This is the body of a servo motor, 429.1 mm long between two end shields. Positions run from its front end.

- Stator core: 240.09 mm across, from 61.1 to 264.1 mm, with an ear 11.9 mm wide reaching radius 122.2. Resin is cast round it at 150 °C.
- Shields: 239.9 mm spigots, 7.1 mm long in front and 6 behind; O-ring tracks 247 to 254 mm across; eight M10 screws each at radius 141, 15° either side of the diagonals, reaching 21 mm in.
- Machine bolts: four M16 on the diagonals at radius 150, tightened from behind the front shield, needing 17 mm round each axis.
- Connector base on top, at 379.1 mm: 98 mm disc, 43.9 mm pilot 4 mm long, four M5 on 82 mm. A 44 x 2 mm O-ring lies round the pilot. Under it the leads pass through a 39.8 mm bush, whose flange is 43.8 mm across and 2 mm thick.
- Two M10 lifting eyes for 116.5 kg.

Peak torque is 260 N m. The skin is wet and reaches 125 °C. Width limit 300 mm; 400 a year.

The section can stay the same over the whole length, so I extrude it in 6063-T6 and machine the seats and holes. It is 266.9 mm across. Corner channels of 29 mm radius leave 17.8 mm round each machine bolt's axis. The metal beside them takes the shields' M10 threads, 24 mm deep, and the lifting eyes. The front eye stands across one bolt's way, 40 mm back: with the other three bolts tight, it is unscrewed to put that bolt in or take it out. The top is flat, 170 mm wide over its rounded edges, for the connector base.

The bore is extruded at 236 mm and opened to 240 from the front as far as 264.1 mm, and again over the last 7 mm for the rear spigot. The 2 mm step stops the core. The 0.09 mm shrink fit would let go near 53 °C, because aluminium outgrows steel, so the resin has to fill the seat while it is open at 150 °C. A groove 243 mm across and 3 mm wide, just ahead of the core, keys that resin in.

The ear's way is 12 mm wide and 122.5 mm out. It runs the full length, yet stays inside the O-ring tracks. Paint protects the outside.

The part in CadQuery (millimetres):

```python
"""Housing, built along z with +y up. Its front end is at z = 22.9 and its rear end at z = 452."""

import math
import cadquery as cq

SQUARE = 266.9
HALF = SQUARE / 2
FLANGE_T = 22.9
BREAK = 0.5  # lead-in on the bores
PITCH = {3: 0.5, 5: 0.8, 6: 1.0, 8: 1.25, 10: 1.5, 16: 2.0}
CORE = {3: 2.5, 5: 4.2, 6: 5.0, 8: 6.8, 10: 8.5, 16: 14.0}
DRILL_POINT = 140
HOUSING_END = 452
TOP_HALF = 85  # half the flat top, and the height of the side ribs' upper edge
RIB_LOW = 58
CHANNEL_R, RIB_R, GROOVE_R = 29, 7, 3.5
EXTRUDED_BORE = 236
SEAT_D = 240  # stator seat and both spigots
SHIELD_SCREW_R, SHIELD_SCREW_ANGLE, SHIELD_THREAD = 141, 30, 24
SHIELD_SCREWS = [(SHIELD_SCREW_R * math.cos(a), SHIELD_SCREW_R * math.sin(a)) for a in (math.radians(90 * k + 45 + s * (45 - SHIELD_SCREW_ANGLE)) for k in range(4) for s in (-1, 1))]
EYE_X = 116
EYE_INSET = 40
EYE_SEAT_D = 22
EYE_SEAT_Y = 84
EYE_THREAD = 20.5
EYES = [(EYE_X, FLANGE_T + EYE_INSET), (-EYE_X, HOUSING_END - EYE_INSET)]
SHEET, SHEETS = 0.5, 406
CORE_AT, CORE_L = 84, SHEET * SHEETS
CORE_END = CORE_AT + CORE_L
EAR_WAY_W = 12
EAR_WAY_FLOOR = 122.5
ANCHOR_D = 243
ANCHOR_W = 3
REAR_SPIGOT_H = 6
REAR_WEB = HOUSING_END - REAR_SPIGOT_H
REAR_SEAT_AT = REAR_WEB - 1
SWIVEL_AT = 402
BASE_SEAT_D, BASE_SEAT_H = 102, 0.5  # a level face for the seal
BASE_PCD = 82
BASE_THREAD = 12.5
PILOT_SEAT_D = 44
BASE_RING_D = 49.4
BASE_RING_H = 1.5
CABLE_HOLE_D = 40
CABLE_HOLE_DEPTH = 25
BUSH_SEAT_H = 6.2


def polar(r, degrees):
    return r * math.cos(math.radians(degrees)), r * math.sin(math.radians(degrees))


def circle_of(pcd, count, first=0):
    return [polar(pcd / 2, first + 360 * k / count) for k in range(count)]


def turned(points):
    """A solid revolved about z, from (radius, z) corners."""
    return cq.Workplane("XZ").polyline(points).close().revolve(360, (0, 0, 0), (0, 1, 0))


def drill_depth(d, thread):
    return thread + 2.5 * PITCH[d]


def tapped_hole(d, thread):
    """A blind tapped hole from z = 0 down, with its countersink and the tap drill's point."""
    r, depth = CORE[d] / 2, drill_depth(d, thread)
    point = r / math.tan(math.radians(DRILL_POINT / 2))
    return turned([(0, 0), (d * 0.55, 0), (d / 2, -d * 0.05), (d / 2, -thread), (r, -thread), (r, -depth), (0, -depth - point)])


def facing_front(z):
    return cq.Plane(origin=(0, 0, z), xDir=(1, 0, 0), normal=(0, 0, -1))


def facing_up(x, y, z):
    return cq.Plane(origin=(x, y, z), xDir=(-1, 0, 0), normal=(0, 1, 0))


def placed(tool, plane, points=((0, 0),)):
    """Copies of a tool at points on a plane."""
    solid = tool.val()
    return cq.Workplane(plane).pushPoints(points).eachpoint(lambda loc: solid.moved(loc), True)


def corners_at(body, *points):
    """The lengthwise edges at these points, in all four quarters."""
    return body.edges("|Z").filter(
        lambda e: any(math.dist((abs(e.Center().x), abs(e.Center().y)), p) < 0.01 for p in points)
    )


def housing_body():
    """Flat top, corner channels, and round sides between two ribs."""
    waist = math.sqrt(HALF**2 - RIB_LOW**2)
    quarter = [(waist, RIB_LOW), (HALF, RIB_LOW), (HALF, TOP_HALF), (TOP_HALF, TOP_HALF), (TOP_HALF, HALF)]
    top = quarter + [(-x, y) for x, y in quarter[::-1]]
    underside = [(-x, -y) for x, y in top]  # the underside repeats the top
    body = (
        cq.Workplane("XY", origin=(0, 0, FLANGE_T))
        .polyline(top)
        .threePointArc((-HALF, 0), underside[0])
        .polyline(underside[1:], includeCurrent=True)
        .threePointArc((HALF, 0), top[0])
        .close()
        .extrude(HOUSING_END - FLANGE_T)
    )
    body = corners_at(body, (TOP_HALF, TOP_HALF)).fillet(CHANNEL_R)
    body = corners_at(body, (TOP_HALF, HALF), (HALF, TOP_HALF), (HALF, RIB_LOW)).fillet(RIB_R)
    return corners_at(body, (waist, RIB_LOW)).fillet(GROOVE_R)


seat = SEAT_D / 2
bore = turned([
    (0, FLANGE_T),
    (seat + BREAK, FLANGE_T),
    (seat, FLANGE_T + BREAK),
    (seat, CORE_AT - ANCHOR_W),
    (ANCHOR_D / 2, CORE_AT - ANCHOR_W),
    (ANCHOR_D / 2, CORE_AT),
    (seat, CORE_AT),
    (seat, CORE_END),
    (EXTRUDED_BORE / 2, CORE_END),
    (EXTRUDED_BORE / 2, REAR_SEAT_AT),
    (seat, REAR_SEAT_AT),
    (seat, HOUSING_END - BREAK),
    (seat + BREAK, HOUSING_END),
    (0, HOUSING_END),
])
# the way for the stator's ear
ear_way = cq.Workplane("XY", origin=(0, 0, FLANGE_T)).box(
    EAR_WAY_FLOOR, EAR_WAY_W, HOUSING_END - FLANGE_T, centered=(False, True, False)
)
housing = housing_body().cut(bore).cut(ear_way)

shield_hole = tapped_hole(10, SHIELD_THREAD)
for end in (facing_front(FLANGE_T), cq.Plane.XY((0, 0, HOUSING_END))):
    housing = housing.cut(placed(shield_hole, end, SHIELD_SCREWS))

eye_hole = tapped_hole(10, EYE_THREAD)
for x, z in EYES:
    eye = facing_up(x, EYE_SEAT_Y, z)
    housing = housing.cut(cq.Workplane(eye).circle(EYE_SEAT_D / 2).extrude(10))
    housing = housing.cut(placed(eye_hole, eye))

# seal face, ring, pilot seat and cable hole of the swivel base
base = facing_up(0, HALF - BASE_SEAT_H, SWIVEL_AT)
base_bore = turned([
    (0, 2 * BASE_SEAT_H),
    (BASE_SEAT_D / 2, 2 * BASE_SEAT_H),
    (BASE_SEAT_D / 2, 0),
    (BASE_RING_D / 2, 0),
    (BASE_RING_D / 2, -BASE_RING_H),
    (PILOT_SEAT_D / 2, -BASE_RING_H),
    (PILOT_SEAT_D / 2, -BUSH_SEAT_H),
    (CABLE_HOLE_D / 2, -BUSH_SEAT_H),
    (CABLE_HOLE_D / 2, -CABLE_HOLE_DEPTH),
    (0, -CABLE_HOLE_DEPTH),
])
housing = housing.cut(placed(base_bore, base))
housing = housing.cut(placed(tapped_hole(5, BASE_THREAD), base, circle_of(BASE_PCD, 4, 45)))

result = housing
```
